Beside the chute of a sheet-metal shear, each end of the blade beam drops 100 mm per cut, and a hand in the chute could reach the pull rod through the opening below it; this part must keep that opening shut all through the stroke. Measured from midway between two M5 threads in the beam end's underside, 100 mm apart fore and aft, with the beam up, the end is 20 mm thick; the chute wall's sill lies 225 mm below at the front and 229 at the rear, with its outer face 4 mm outboard, and the opening reaches from the wall's edge, 72 mm in front, to 71 mm behind, where a fixed guard (0 to 3 mm outboard) rises past the beam. The wall ends 175 mm below; from 165 mm below upward the opening's front edge is the bed plate's rear face, 80 mm in front at its foot and 76 mm level with the beam end's underside. The pull rod's inner face runs 14 mm outboard, the workshop is dusty, and 120 are needed a year.

The opening changes height with every stroke, so the shutter hangs from the beam and dips behind the chute wall. It is laser cut from 2 mm DC01, folded once and powder coated.

- **Drop of 240 mm:** with the beam up it still laps the sill by at least 11 mm; with the beam down, by at least 111 mm.
- **Width of 148 mm:** it laps the chute wall's edge by 2 mm in front and the fixed guard's by 3 mm behind. Above the wall it doesn't reach the bed plate: a slit stays open there, 2 mm wide at the top and 6.4 mm at the bed plate's foot. The pull rod keeps at least 21 mm behind the shutter's front edge at that height, and ISO 13857 asks for 20 mm at slits of 6 to 8 mm. Between the wall's top and the bed plate's foot the opening isn't shut: 10 mm stay open, the pull rod comes within 20 mm of the shutter's front edge, and slits of 8 to 10 mm ask for 80 mm. The shutter can't cover this, as it would strike the bed plate on its way up; the chute wall must rise by 6 mm. That leaves a slit of 4 mm, for which 2 mm are enough.
- **Place of the leg:** it hangs 9 to 11 mm outboard, which leaves 5 mm to the chute wall and 3 mm to the pull rod. Thin sheet suits this slot of 10 mm.
- **Flange:** it is only 130 mm wide, because it crosses the plane of the fixed guard; 6 mm stay free there. The corners are notched for this.
- **Holes:** two of 5.5 mm, 100 mm apart. The part is symmetrical, so one shape serves both ends of the beam.

The model, in CadQuery:

```python
"""Rod shutter. Hangs under the beam's end, dips behind the chute wall, and hides the pull rod all through the stroke.

x runs outboard from the leg's outer face, which lies 11 mm outboard of the middle between the two threads; z = 0 is the beam end's underside.
"""

import cadquery as cq

SIDES = (-1, 1)


def spaced(count, pitch):
    return [(k - (count - 1) / 2) * pitch for k in range(count)]


CLEAR = {3: 3.4, 4: 4.5, 5: 5.5, 6: 6.6, 8: 9, 10: 11, 12: 13.5}
BEAM_X = 1637
END_T = 20
JAW_X = (BEAM_X + END_T, 1715)
JAW_Z = (725, 1240)
GUIDE_Y = 70
WALL_SILL = 500
ROD_SHUTTER_X, ROD_SHUTTER_W, ROD_SHUTTER_Z, ROD_SHUTTER_T = JAW_X[0] + 1, 148, WALL_SILL - 15, 2
ROD_SHUTTER_FLANGE, ROD_SHUTTER_HOLES = 130, [(BEAM_X + END_T / 2, GUIDE_Y + y) for y in spaced(2, 100)]

t = ROD_SHUTTER_T
r = ROD_SHUTTER_T  # inner bend radius
end_x = BEAM_X - ROD_SHUTTER_X
bottom_z = ROD_SHUTTER_Z - JAW_Z[0]

sheet = (
    cq.Workplane("XZ")
    .moveTo(0, bottom_z)
    .lineTo(0, -(r + t))
    .tangentArcPoint((-(r + t), 0), relative=False)
    .lineTo(end_x, 0)
    .lineTo(end_x, -t)
    .lineTo(-(r + t), -t)
    .tangentArcPoint((-t, -(r + t)), relative=False)
    .lineTo(-t, bottom_z)
    .close()
    .extrude(ROD_SHUTTER_W / 2, both=True)
)

# the flange passes the fixed guard's edge; both corners are notched, so that the part fits either end of the beam
notches = (
    cq.Workplane("XY", origin=(end_x, 0, -3 * t))
    .pushPoints([(0, s * (ROD_SHUTTER_W + ROD_SHUTTER_FLANGE) / 4) for s in SIDES])
    .box(t - end_x, (ROD_SHUTTER_W - ROD_SHUTTER_FLANGE) / 2, 3 * t, centered=(False, True, False))
)

holes = (
    cq.Workplane("XY")
    .pushPoints([(x - ROD_SHUTTER_X, y - GUIDE_Y) for x, y in ROD_SHUTTER_HOLES])
    .circle(CLEAR[5] / 2)
    .extrude(-t)
)

result = sheet.cut(notches).cut(holes)
```
